The lower deck of a six-rotor camera drone carries arms, legs, camera and electronics. Positions are in mm from its centre, with x along one arm.

- Six arm brackets, every 60° from x: M2.5 screws at radius 122 on the arm's line, and at 139.5, 21 to each side. Their feet reach radius 144.5 and 26 to each side. They also bolt to an upper deck of the same outline, material and thickness, 37 mm above, and pass part of a landing's load to it.
- Six posts, M2.5: (±108, ±61), (±51, 0).
- Two leg units below, M3: (±83, ±18.5), (±124, ±18.5). A landing puts 120 N up and 21 N m on each.
- Camera hangers below, M3: (±16, ±48), (±44, ±48); 90 N in all.
- Circuit board, M3: (±36, ±21).
- Leg motor leads pass down through grommets for 12 mm holes at (±54, 26).
- Low mass and cost; carbon sheet isn't stocked. Dry outdoor use.
- 150 a year.

Everything bolts to two flat faces, so this is a routed sheet. With carbon ruled out, I take phenolic laminate, 3 mm thick.

The outline follows the loads. Six lobes, 56 mm wide and ending at radius 145, back the whole foot of each bracket. Four of the edges between them are hollowed by 9 mm to save mass, which still leaves 6.6 mm from the outer posts' hole centres to the edge. The other two edges are straight, and corners are rounded to 4 mm.

The holes are plain clearance holes: 24 of 2.7 mm, 20 of 3.4 mm and two of 12 mm for the grommets.

At a leg, 21 N m over screws 41 mm apart pulls 256 N on each of two. Under a 5.7 mm screw head that is 16 MPa, which the laminate bears easily. Bending is the harder load. Alone, a plate 240 mm wide with a modulus of 7 GPa would turn about 26° under 21 N m in the 83 mm from the centre to a leg's inner screws, so 3 mm relies on the brackets tying it to the upper deck. How far the plate bends in a landing has to be tested, and whether it cracks round the leg units' screws.

CAD program (build123d, mm):

```python
"""Bottom plate."""

from math import cos, radians, sin
from build123d import *

ARMS = [0, 60, 120, 180, 240, 300]
SIDES = [0, 180]  # right, left
CLEAR = {1.6: 1.8, 2.5: 2.7, 3: 3.4}
BOTTOM_T = 3
LOBE_R, LOBE_HALF, WAIST, PLATE_CORNER = 145, 28, 9, 4
POSTS = [(x, y) for x in (108, -108) for y in (61, -61)] + [(51, 0), (-51, 0)]
LEAD_HOLE_X, LEAD_HOLE_Y = 54, 26  # the retract leads go down through grommets here
PIVOT_R = 156
TAIL_X = -34
BRACKET_SCREWS = [(-16.5, 21), (-16.5, -21), (TAIL_X, 0)]
WIRE_HOLE_D = 12
LEG_X = 116
HOUSING_SCREWS = [(x, y) for x in (8, -33) for y in (18.5, -18.5)]
STACK = [(x, y) for x in (36, -36) for y in (21, -21)]
RAIL_X = 30
HANGER_Y = 48
HANGER_SCREW_X = 14


def polar(radius, angle, aside=0):
    a = radians(angle)
    return radius * cos(a) - aside * sin(a), radius * sin(a) + aside * cos(a)


BRACKET_HOLES = [polar(PIVOT_R + x, a, y) for a in ARMS for x, y in BRACKET_SCREWS]
RETRACT_HOLES = [polar(LEG_X + x, a, y) for a in SIDES for x, y in HOUSING_SCREWS]
HANGERS = [(x, y) for x in (RAIL_X, -RAIL_X) for y in (HANGER_Y, -HANGER_Y)]
HANGER_HOLES = [(x + side * HANGER_SCREW_X, y) for x, y in HANGERS for side in (1, -1)]


def plate_outline():
    """Six lobes; the front and rear edges are straight, the four others hollowed."""
    with BuildSketch() as outline:
        with BuildLine():
            for a in ARMS:
                start, end = polar(LOBE_R, a, LOBE_HALF), polar(LOBE_R, a + 60, -LOBE_HALF)
                Line(polar(LOBE_R, a, -LOBE_HALF), start)
                if a % 180 == 60:
                    Line(start, end)
                else:
                    SagittaArc(start, end, WAIST)
        make_face()
        fillet(outline.vertices(), PLATE_CORNER)
    return outline.sketch


with BuildPart() as plate:
    with BuildSketch():
        add(plate_outline())
        with Locations(*BRACKET_HOLES, *POSTS):
            Circle(CLEAR[2.5] / 2, mode=Mode.SUBTRACT)
        with Locations(*RETRACT_HOLES, *HANGER_HOLES, *STACK):
            Circle(CLEAR[3] / 2, mode=Mode.SUBTRACT)
        with Locations((LEAD_HOLE_X, LEAD_HOLE_Y), (-LEAD_HOLE_X, LEAD_HOLE_Y)):
            Circle(WIRE_HOLE_D / 2, mode=Mode.SUBTRACT)
    extrude(amount=BOTTOM_T)

result = plate.part
```
